A blind user holds a guide robot by a telescopic pole. This is its fixed outer member; 50 a year.

Measure from its foot. A split socket with a 32.05 mm bore clamps the first 51 mm. Inside slides a 28 mm tube with a guide bush at its lower end, 29.8 across and 8 long, which starts at the foot. It must draw out by 250 mm and still be well held. A collar with a 32.2 mm bore clamps the top 24 mm. A key screw in the collar, 10 mm below the top edge on the rear side, reaches the inner tube with a 4 mm point, while its 6 mm shoulder stops on this part.

In a stumble the pole takes 200 N along its length. The handle is set off to the rear, which adds about 16 N m of bending. Rain and sweaty hands reach it.

The travel sets the length: 8 mm of bush, 250 mm of travel and 66 mm of inner tube that stays inside make 324 mm. Over those 66 mm the 16 N m becomes a pair of side forces of about 240 N.

Socket and guide bush leave room for a drawn tube of 32 x 1 mm. Its 30 mm bore gives the bush 0.2 mm of play. The section modulus is 732 mm³, so the bending makes 22 MPa and the 200 N adds 2 MPa. The strength needs no thicker wall, which would take the bush's room.

Drawn 6061 tube already has the form, so it only needs sawing and one drilled hole. That hole is 4.1 mm, at 314 mm from the foot and through the rear wall only. The key's point passes and its shoulder does not. Black anodising guards against rain and sweat.

The model, in build123d:

```python
"""Lower tube."""

from build123d import *

UP = (Align.CENTER, Align.CENTER, Align.MIN)
LOWER_D = 32
LOWER_WALL = 1
TUBE_FOOT = -10
LOWER_TOP = 314
KEY_AT = 304
KEYWAY = (4.1, 1.2)


def rod(d, start, way, length):
    """A plain cylinder, for a boss or a hole."""
    return Solid.make_cylinder(d / 2, length, Plane(start, z_dir=way))


def bush(outside, bore, length):
    with BuildPart() as piece:
        Cylinder(outside / 2, length, align=UP)
        Hole(bore / 2)
    return piece.part


with BuildPart() as piece:
    add(bush(LOWER_D, LOWER_D - 2 * LOWER_WALL, LOWER_TOP - TUBE_FOOT))
    add(rod(KEYWAY[0], (0, 0, KEY_AT - TUBE_FOOT), (1, 0, 0), LOWER_D), mode=Mode.SUBTRACT)

result = piece.part
```
